- Closes the underside of an excavator's box-section boom and lets the hoses in.
- Datum: boom foot pin; x along the boom, z up.
- Side plates: 12 mm thick, inner faces 196 mm apart, lower edges at z -86 or below.
- Foot pivot: a 100 mm tube on the datum, across the boom.
- Front: the box ends at x 2000.
- Hoses: two layers, up to 140 mm wide together, rise through the floor at a slant about x 1080.
- Beside them, inside the box, two welded bars 20 mm wide and 40 high leave 156 mm between them.
- Load: the boom bends under up to 90 kN m at its foot. The underside is in compression when it lifts.
- Mud and falling rubble. 20 a year.

This is a flange with a hole in it, so the hole decides the shape. I cut it by laser from 10 mm S355, 1918 mm long and 196 wide, to fit between the side plates. It lies with its lower face at z -73. The sides reach at least 13 mm lower, and that corner takes a fillet weld along the whole length.

The hose opening is 220 x 156 mm. Its length suits hoses that pass at a slant, and its 60 mm corner radii keep the stress from peaking. It takes 156 x 10 = 1560 mm² out of the flange. The two bars beside it give back 2 x 20 x 40 = 1600, so the area is whole again. The bending strength is not quite: the bars' middle lies 25 mm nearer the boom's middle than the plate does, and the boom's section modulus at its lower edge falls from about 680 to 610 cm³. Even the full 90 kN m would stress that edge to only 90,000 / 610 = 148 MPa, and S355 yields at 355.

The plate starts at x 70, clear of the pivot tube, and stops 12 mm short of the box's end. It stays flat, so no bending is needed.

CAD program (CadQuery, mm):

```python
"""Boom bottom. x runs from the foot pin; z = 0 is the plate's middle, which lies 68 below the pin."""

import cadquery as cq

BOOM_WIDTH = 220
BOOM_WEB = 12
BOOM_FLANGE = 10
BOOM_BOX_END = 2000
BOOM_INSIDE = BOOM_WIDTH - 2 * BOOM_WEB
BOOM_HOSES_IN = 1080
HOSE_WINDOW = (110, 78, 60)

x0, x1 = 70, BOOM_BOX_END - 12
length, width, r = HOSE_WINDOW

hose_window = (
    cq.Workplane("XY")
    .center(BOOM_HOSES_IN, 0)
    .rect(2 * length, 2 * width)
    .extrude(BOOM_FLANGE, both=True)
    .edges("|Z")
    .fillet(r)
)

result = (
    cq.Workplane("XY")
    .box(x1 - x0, BOOM_INSIDE, BOOM_FLANGE)
    .translate(((x0 + x1) / 2, 0, 0))
    .cut(hose_window)
)
```
